- Second gear of a robot's swing drive: it passes the motor's torque to the hollow centre gear of a reducer.
- Meshes with a 24-tooth pinion, module 2.5, 20° pressure angle, 30 mm wide, on a shaft 210 mm from the swing axis. Ratio 6:1.
- Sits on the centre gear's end face, on a pilot 126 mm across and 10 mm high, over eight M8 threads, 20 mm deep, on a 144 mm circle.
- A cable tube 110 mm across passes through the middle.
- Room above the seat: 47 mm, screw heads included.
- Peak torque 460 N m, either way; 520 rpm. Runs in the reducer's oil.
- 400 a year.

Six times 24 teeth gives 144, and at module 2.5 the pitch circle is 360 mm, which fits the 210 mm centre distance. The tooth force is 460 / 0.18 = 2.6 kN. On a face 25 mm wide that bends the teeth with about 90 MPa, so wear on the flanks matters more than strength.

I use 42CrMo4, turned from a tempered ring and hobbed. The teeth are then induction-hardened, which leaves the body tough and moves it little. The bore is ground last, to 126 mm, so that it centres the teeth on the pilot. A 1 mm lead-in on the seat side helps it on.

Eight 9 mm holes take the M8 screws. At 25 kN each and a friction of 0.12 they hold 8 × 25 × 0.12 × 72 = 1,700 N m, well over the peak. The face is 5 mm narrower than the pinion's, so small errors in height do no harm.

The part in CadQuery (millimetres):

```python
"""Swing wheel."""

import math
import cadquery as cq

CLEAR = {3: 3.2, 4: 4.5, 5: 5.5, 6: 6.6, 8: 9, 10: 11, 12: 13.5, 16: 17.5, 20: 22, 24: 25}


def polar(r, angle):
    return r * math.cos(math.radians(angle)), r * math.sin(math.radians(angle))


LEAD_IN = 1
MODULE = 2.5
WHEEL_TEETH = 144
BACKLASH = 0.12
WHEEL_WIDTH = 25
WHEEL_BORE = 126
WHEEL_BOLTS = (72, 8)


def gear_outline(teeth):
    """Involute teeth, 20 degrees; one points along +x."""
    pitch, alpha = MODULE * teeth / 2, math.radians(20)
    base, root, tip = pitch * math.cos(alpha), pitch - 1.25 * MODULE, pitch + MODULE

    def half_angle(r):
        a = math.acos(min(base / r, 1))
        return math.degrees((math.pi * MODULE / 2 - BACKLASH) / (2 * pitch) + math.tan(alpha) - alpha - math.tan(a) + a)

    radii = [root, (root + tip) / 2, tip]
    tooth = [(r, -half_angle(r)) for r in radii] + [(r, half_angle(r)) for r in radii[::-1]]
    return [polar(r, a + 360 * k / teeth) for k in range(teeth) for r, a in tooth]


bolt_radius, bolt_count = WHEEL_BOLTS

wheel = cq.Workplane("XY").polyline(gear_outline(WHEEL_TEETH)).close().extrude(WHEEL_WIDTH)

# machined bore with a lead-in
wheel = (
    wheel.faces(">Z").workplane(origin=(0, 0, 0)).hole(WHEEL_BORE)
    .faces("<Z").edges("%CIRCLE").chamfer(LEAD_IN)
)

result = (
    wheel.faces(">Z").workplane(origin=(0, 0, 0))
    .polarArray(bolt_radius, 0, 360, bolt_count)
    .hole(CLEAR[8])
)
```
